- Wall-side half of the housing of a robot's charging dock, which holds a mains charger that gives off about 20 W.
- Datum: the floor below the middle of the joint with the front half; depths are measured toward the wall.
- Front half: outline 370 x 315 mm from 2.4 high, corners 12. Its six screw bosses end 30 mm ahead of the joint, at y ±160 and 24, 135 and 294 high.
- Steel plate 270 x 260 x 6, 3.3 kg, carries the charger. Its rear face is 29 deep, with holes at y ±127 and 38 and 282 high.
- C14 inlet in the +y side: cut-out 27.5 x 32, 21 deep, 60 high. 8 mm lamp on top: 14 deep, y 118. Both snap into 3 mm walls.
- Six feet, 12 across and 3 high, are glued on: two underneath, 28 deep at y ±150, and four on the rear wall, at y ±120 and 60 and 260 high.
- It must stand at the wall or hang from two screws, no more than 60 mm deep behind the joint.
- Flame-retardant; 3,000 a year.

Mains inside calls for a closed, insulating, flame-retardant shell, so this is an ABS V0 moulding. Its 3 mm walls are what both snap-in parts need. It is 43 mm deep and drafted 1.5 degrees toward the wall.

Six wells run from the wall side to the front half's bosses. The screws sit at their bottoms and can't be reached while the dock is against the wall.

Four bosses, 11 mm high, hold the steel plate off the rear wall, so air can pass behind it. Two rows of 16 slots lie near the plate's lower and upper edges. Warm air leaves at the top and draws cool air in below. The rear feet hold the slots 3 mm off the room's wall, which they would otherwise be shut by; with them the depth is 46 mm. The slots are 3.4 mm wide.

Two keyholes, 140 mm apart and 250 high, take the wall screws.

The inlet and lamp openings lie across the mould's pull, so slides form them.

The model, in CadQuery:

```python
"""Dock back. The joint with the front half lies at x = -352, and depth runs from there toward -x; z is the height above the floor."""

import math
import cadquery as cq

WALL = 3
DRAFT = 1.5
COVE, ROOT = WALL / 2, WALL / 4  # radii inside the mouldings: between two walls, and at the foot of a rib or boss
BOSS_D = 8.4  # round a 4.2 tapping screw
DOCK_BACK = -395
DOCK_SPLIT = -352
DOCK_W = 370
DOCK_Z0 = 2.4
DOCK_H = 315
DOCK_Z = DOCK_Z0 + DOCK_H / 2
BALLAST_X = -381
BALLAST_W = 270
BALLAST_H = 260
KEYHOLE_Y, KEYHOLE_Z = 70, 250
INLET_X, INLET_Z, PILOT_X, PILOT_Y = -373, 60, -366, 118


def grid(x, y, dx, dy):
    return [(x + i * dx / 2, y + j * dy / 2) for i in (1, -1) for j in (1, -1)]


def slope(angle):
    return math.tan(math.radians(angle))


BALLAST_SCREWS = grid(0, DOCK_Z, BALLAST_W - 16, BALLAST_H - 16)  # y, z
DOCK_SCREWS = [(side * 160, z) for side in (1, -1) for z in (24, 135, 294)]  # y, z


def peg(start, way, length, d, draft=0):
    """A round boss or pin, d across at its start, that widens by its draft."""
    start, way = cq.Vector(*start), cq.Vector(*way)
    if draft:
        solid = cq.Solid.makeCone(d / 2, d / 2 + length * slope(draft), length, start, way)
    else:
        solid = cq.Solid.makeCylinder(d / 2, length, start, way)
    return cq.Workplane(obj=solid)


def drafted(x0, x1, width, height, z, corner, draft=DRAFT):
    """A box that has these sizes at x0 and narrows toward x1."""
    less = 2 * abs(x1 - x0) * slope(draft)
    near = cq.Sketch().rect(width, height).vertices().fillet(corner)
    far = cq.Sketch().rect(width - less, height - less).vertices().fillet(corner)
    return (
        cq.Workplane("YZ", origin=(x0, 0, z))
        .placeSketch(near, far.moved(cq.Location(cq.Vector(0, 0, x1 - x0))))
        .loft(ruled=True)
    )


def keyhole_outline(x, y, inset=0):
    """A round hole 9.6 across with a slot 4.8 wide above it, all drawn in by the inset."""
    r, half = 4.8 - inset, 2.4 - inset
    joint = math.sqrt(r**2 - half**2)
    return (
        cq.Workplane("YZ", origin=(x, y, KEYHOLE_Z))
        .moveTo(-half, joint)
        .threePointArc((0, -r), (half, joint))
        .lineTo(half, 10.6)
        .threePointArc((0, 13 - inset), (-half, 10.6))
        .close()
        .val()
    )


DOCK_BOSS_X = -322  # the two halves' screw bosses meet here

# The outside, which the cavity forms
outside = drafted(DOCK_SPLIT, DOCK_BACK, DOCK_W, DOCK_H, DOCK_Z, 12)
outside = outside.faces("<X").edges().fillet(4)
for y, z in DOCK_SCREWS:  # screw wells from the wall's side
    well = peg((DOCK_BOSS_X - WALL, y, z), (-1, 0, 0), 80, 10, 1).faces(">X").edges().fillet(ROOT)
    outside = (
        outside.union(peg((DOCK_BOSS_X, y, z), (-1, 0, 0), 40, 18))
        .cut(well)
        .cut(peg((DOCK_BOSS_X + 1, y, z), (-1, 0, 0), 5, 4.5))
    )

# vents, and keyholes for two wall screws
vents = (
    cq.Workplane("YZ", origin=(DOCK_BACK - 1, 0, DOCK_Z))
    .rarray(12, DOCK_H - 44, 16, 2)
    .slot2D(18, 3.4, 90)
    .extrude(6, taper=2)
)
outside = outside.cut(vents)
for y in (KEYHOLE_Y, -KEYHOLE_Y):
    keyhole = cq.Solid.makeLoft(
        [keyhole_outline(DOCK_BACK - 1, y), keyhole_outline(DOCK_BACK + 5, y, 6 * slope(2))], True
    )
    outside = outside.cut(cq.Workplane(obj=keyhole))

# The room, which the core forms
room = drafted(DOCK_SPLIT, DOCK_BACK + WALL, DOCK_W - 2 * WALL, DOCK_H - 2 * WALL, DOCK_Z, 9)
room = room.faces("<X").edges().fillet(1.5)
room = room.union(
    cq.Workplane("XY").box(-250 - DOCK_SPLIT, 1200, 1300, centered=False).translate((DOCK_SPLIT, -600, -100))
)
for y, z in DOCK_SCREWS:
    room = room.cut(peg((DOCK_BOSS_X, y, z), (-1, 0, 0), 75, 14.6, 1))
room = room.faces("<X").edges("%CIRCLE").edges(cq.selectors.RadiusNthSelector(-1)).fillet(COVE)
for y, z in BALLAST_SCREWS:
    room = room.cut(peg((BALLAST_X, y, z), (-1, 0, 0), 12, BOSS_D, 1))
room = room.faces("<X").edges("%CIRCLE").edges(cq.selectors.RadiusNthSelector(0)).fillet(ROOT)
for y, z in BALLAST_SCREWS:
    room = room.union(peg((BALLAST_X, y, z), (-1, 0, 0), 11, 3.4, -0.55))

# cut-out of an IEC 60320 C14 inlet
inlet = (
    cq.Workplane("XY")
    .box(27.5, 8, 32)
    .edges("|Y")
    .fillet(2)
    .translate((INLET_X, DOCK_W / 2 - 2, INLET_Z))
)
pilot = peg((PILOT_X, PILOT_Y, DOCK_Z0 + DOCK_H - 6), (0, 0, 1), 8, 8.2)

result = outside.cut(room).cut(inlet).cut(pilot)
```
